Design the cover that closes an 800 V inverter on a car's drive unit. Heights count outward from the housing's milled rim.

- The rim reaches 1.5 mm outside and 3 mm inside this outline (x, y, radius): (59,-86,14), (312,-86,22), (352,-18,15), (444,-18,9), (426,108,9), (398,108,6), (341,203,22), (59,203,14).
- M5 threads: (54,-30), (54,50), (54,184), (122,208), (230,208), (318,208), (376,154), (435,78), (445,10), (372,-23), (290,-91), (196,-91), (80,-91), (54,122).
- Rubber gasket, 1.8 mm wide and 3 high, along the rim's middle.
- A signal connector passes through at (196,98). Its seal, at height 17.6, needs a 44 x 22 mm bore with R6 corners. The car's plug on it carries the interlock loop; it is wider and must bar removal.
- Membrane vent: M12 x 1.5, thread 6 mm long.
- Wires and sockets need 12 mm of height.
- IP67, 1 m under water; 150,000 a year.

A shallow die-cast tray in A380 suits the winding outline and the volume. The roof is 3 mm thick and its underside lies 16 mm above the rim, clear of the wires. A 5 mm flange carries the 14 screws.

The gasket lies in a cast groove 2.4 mm deep, and so stands 0.6 mm proud. That squeeze takes up the casting's unevenness, so the flange is left unmachined. Only the connector's bore is milled and the vent's thread cut.

Round the connector, a collar inside and a boss outside lengthen the bore, to surround the seal at 17.6 mm. A sloped mouth leads the seal in as the lid goes on. The lid must be lifted over the connector, so the car's wider plug has to come off first.

One metre of water presses with about 0.0098 x 95,400 = 935 N. Outside ribs, 3 mm high, stiffen the broad roof. A boss gives the vent 7 mm of thread.

CAD program (CadQuery, mm):

```python
"""Inverter lid."""

import math
import cadquery as cq

MOTOR = (190, 36)
CLEARANCE_HOLE = {3: 3.4, 4: 4.5, 5: 5.5, 6: 6.6, 8: 9, 10: 11, 12: 13.5}
CAST_ROOT = 1
GASKET_GROOVE = (2.5, 2.4)
COVER_WALL = 3
RIM_OUT, RIM_IN, LID_FLANGE, LID_HEIGHT, LID_BOSS = 1.5, 3, 5, 19, 4
INVERTER_OUTLINE = [(59, -86, 14), (312, -86, 22), (352, -18, 15), (444, -18, 9), (426, 108, 9), (398, 108, 6),
                    (341, 203, 22), (59, 203, 14)]
LID_SCREWS = [(54, -30), (54, 50), (54, 184), (122, 208), (230, 208), (318, 208), (376, 154), (435, 78), (445, 10),
              (372, -23), (290, -91), (196, -91), (80, -91), (54, 122)]
MODULE_X = 196
SIGNAL_PLUG_SIZE = (44, 22)
LID_VENT = (340, 90)
SIGNAL_PLUG = (0, -62)


def outline(corners):
    """A closed wire through rounded corners (x, y, radius)."""
    points = [cq.Vector(x, y, 0) for x, y, _ in corners]
    line = cq.Workplane("XY")
    for k, point in enumerate(points):
        radius = corners[k][2]
        back = (points[k - 1] - point).normalized()
        on = (points[(k + 1) % len(points)] - point).normalized()
        half = math.acos(back.dot(on)) / 2
        reach, rise = radius / math.tan(half), radius / math.sin(half) - radius
        start, middle, end = point + back * reach, point + (back + on).normalized() * rise, point + on * reach
        line = line.lineTo(start.x, start.y) if k else line.moveTo(start.x, start.y)
        line = line.threePointArc((middle.x, middle.y), (end.x, end.y))
    return line.close().val()


def grown(wire, by):
    return wire.offset2D(by)[0]


def prism(wire, start, end, draft=0):
    """A prism that has the wire's size at level start and narrows toward level end by draft."""
    face = cq.Face.makeFromWires(wire.translate(cq.Vector(0, 0, start)))
    return cq.Workplane("XY").add(face).extrude(end - start, taper=draft)


def blend(body, feature, level, radius=CAST_ROOT):
    """Joins a feature to a body and rounds the corners at its root, which lies at that level."""
    shape = feature.val()
    return (
        body.union(feature)
        .edges()
        .filter(lambda e: abs(e.Center().z - level) < 0.01 and shape.distance(e) < 0.01)
        .fillet(radius)
    )


def cast_groove(line):
    """A gasket's groove below z = 0, with draft on both flanks."""
    width, depth = GASKET_GROOVE
    groove = prism(grown(line, width / 2), -depth, 0, -3).cut(prism(grown(line, -width / 2), -depth, 0, 3))
    return groove.faces("<Z").edges().fillet(0.6)


def under_lid(place):
    """The brief's (x, y) of a place that counts from (196, 36), with y the other way."""
    return MODULE_X + place[0], MOTOR[1] - place[1]


def inverter_line(grow):
    return grown(outline(INVERTER_OUTLINE), grow)


def lid_seal_line():
    return inverter_line((RIM_OUT - RIM_IN) / 2)


def connector_seat():
    (x, y), (length, width) = under_lid(SIGNAL_PLUG), SIGNAL_PLUG_SIZE
    return outline([(x + i * length / 2, y + j * width / 2, 6) for i, j in ((-1, -1), (1, -1), (1, 1), (-1, 1))])


def lid_flange():
    """The flange's outline round the screws, with the nooks between them rounded."""
    plate = prism(inverter_line(RIM_OUT + 0.5), 0, -1).union(
        cq.Workplane("XY").pushPoints(LID_SCREWS).circle(6).extrude(-1)
    )
    return grown(grown(plate.faces(">Z").val().outerWire(), 6), -6)


def lid_ribs(foot, tip):
    """The grid of ribs on the roof."""
    grid = (
        cq.Workplane("XY")
        .pushPoints([(x, (180 - 62) / 2) for x in (100, 150, 242, 292)])
        .slot2D(180 + 62 + 2.5, 2.5, 90)
        .extrude(-1)
    )
    for y, x in ((-20, 322), (45, 410), (140, 350)):
        grid = grid.union(cq.Workplane("XY").center((80 + x) / 2, y).slot2D(x - 80 + 2.5, 2.5).extrude(-1))
    # only the corners where ribs cross, not their round ends
    crossings = cq.selectors.BoxSelector((90, -30, -2), (300, 150, 1))
    face = grid.edges("|Z").edges(crossings).fillet(3).faces(">Z").val()
    ribs = prism(face.outerWire(), tip, foot, -5)
    for cell in face.innerWires():
        ribs = ribs.cut(prism(cell, tip, foot, 5))
    return ribs.faces("<Z").edges().fillet(1)


def inverter_lid_casting():
    """Drawn from its joint face, z = 0, downward. It comes off only once the car's signal plug is pulled, which opens the interlock loop."""
    top, roof = -LID_HEIGHT - LID_BOSS, COVER_WALL - LID_HEIGHT

    casting = prism(lid_flange(), -LID_FLANGE, 0, -3).faces("<Z").edges().fillet(1)
    cover = prism(inverter_line(-2.5), -LID_HEIGHT, -1, -5).faces("<Z").edges().fillet(5)
    casting = blend(casting, cover, -LID_FLANGE)

    vent_boss = (
        cq.Workplane("XY", origin=(0, 0, top))
        .moveTo(*LID_VENT)
        .circle(10.5)
        .extrude(roof - 1 - top, taper=-5)
    )
    plug_boss = prism(grown(connector_seat(), 3.5), top, roof - 1, -5).faces("<Z").edges().fillet(1)
    ribs = lid_ribs(roof - 2, -LID_HEIGHT - 3)
    casting = blend(casting, ribs.union(vent_boss).union(plug_boss), -LID_HEIGHT)

    inside = prism(inverter_line(-4), 0, roof, 5).faces("<Z").edges().fillet(2)
    casting = casting.cut(inside).cut(cast_groove(lid_seal_line()))
    casting = blend(casting, prism(grown(connector_seat(), 3), roof + 4, roof - 1, -5), roof)

    screw_holes = (
        cq.Workplane("XY", origin=(0, 0, -LID_FLANGE))
        .pushPoints(LID_SCREWS)
        .circle(CLEARANCE_HOLE[5] / 2)
        .extrude(LID_FLANGE, taper=-3)
    )
    return (
        casting
        .cut(prism(grown(connector_seat(), 1), roof + 4, roof + 1, 30))  # lead-in for the seal
        .cut(screw_holes)
    )


def make_inverter_lid():
    vent_hole = cq.Workplane("XY").moveTo(*LID_VENT).circle(12 / 2).extrude(-LID_HEIGHT - LID_BOSS)
    return (
        inverter_lid_casting()
        .cut(prism(connector_seat(), 0, -LID_HEIGHT - LID_BOSS))
        .cut(vent_hole)
    )


result = make_inverter_lid()
```
